- A small gear in a pillar drill's table lift turns on this part, slowly and by hand.
- Datum: the middle of the gear.
- Gear: hardened steel, 14 mm wide, 8.1 mm bore.
- Housing: iron walls on both sides, with their inner faces 8 mm from the datum and their outer faces about 19 mm. An 8 mm hole runs straight through both. Nothing may stand out of the housing.
- Fitting: from the front, through the first wall, the gear and the second wall. It must then stay put without turning.
- Load: worm and rack each push the gear with 300 N, at right angles, so allow 300 x 1.41 = 420 N.
- Grease, and a few chips.
- Yearly need: 5,000, one per machine.

This pin must slide through three holes and then hold fast in one. So only its last end grips: 5.7 mm of knurl, 8.08 mm across, bites into the 8 mm hole of the front wall. The rest is 7.98 mm and passes through gear and far wall without force. A chamfer of 0.8 mm leads it in.

It is 32 mm long, which puts 8 mm in each wall and leaves both ends below the surface. Between knurl and plain part is a shallow groove, where the grinding wheel runs out. It lies inside the wall, so the gear runs on ground steel only.

The far end has 0.02 mm of play in its hole, so until it touches, the knurl alone holds the pin, 10.3 mm from the gear's middle. There 420 N bends the pin with at most 420 x 10.3 = 4,330 N mm, or 105 MPa in the groove, which is 7.48 mm across. Hardened and tempered C45 yields only above 400 MPa. The gear presses on the pin with 420 / (8 x 14) = 3.8 MPa. Strength is ample, so wear decides the material: C45, turned, then hardened and tempered.

The part in build123d (millimetres):

```python
"""Gear pin. Its axis is z, from the knurled front end at z = 0 toward the far wall; the middle of the gear is at z = 16."""

from build123d import *

PRESS = 0.02
KNURL = 0.08
GEAR_PIN_D = 8
GEAR_PIN_L = 32
GEAR_PIN_KNURL = 7
RELIEF_W = 1.3
RELIEF_DEEP = 0.25


def outline(points, plane=Plane.XZ):
    """A closed outline through (u, v) or (u, v, corner radius); on XZ it is a half section to revolve."""
    with BuildSketch() as sketch:
        Polygon(*[p[:2] for p in points], align=None)
        for u, v, radius in (p for p in points if len(p) == 3):
            fillet(sketch.vertices().sort_by_distance((u, v, 0))[0], radius)
    face = sketch.face()
    return plane * (face if face.normal_at().Z > 0 else -face)


def relieved(r, shoulder, way=1):
    """The points of a relief groove that leads from a shoulder to a ground seat."""
    return [(r - RELIEF_DEEP, shoulder), (r - RELIEF_DEEP, shoulder + way * RELIEF_W), (r, shoulder + way * RELIEF_W)]


r, knurl, neck = (GEAR_PIN_D - PRESS) / 2, (GEAR_PIN_D + KNURL) / 2, GEAR_PIN_KNURL
with BuildPart() as pin:  # the end that goes in last is knurled
    revolve(outline([(0, 0), (knurl - 0.5, 0), (knurl, 0.5), (knurl, neck - RELIEF_W), *relieved(r, neck - RELIEF_W), (r, GEAR_PIN_L - 0.8), (r - 0.8, GEAR_PIN_L), (0, GEAR_PIN_L)]))

result = pin.part
```
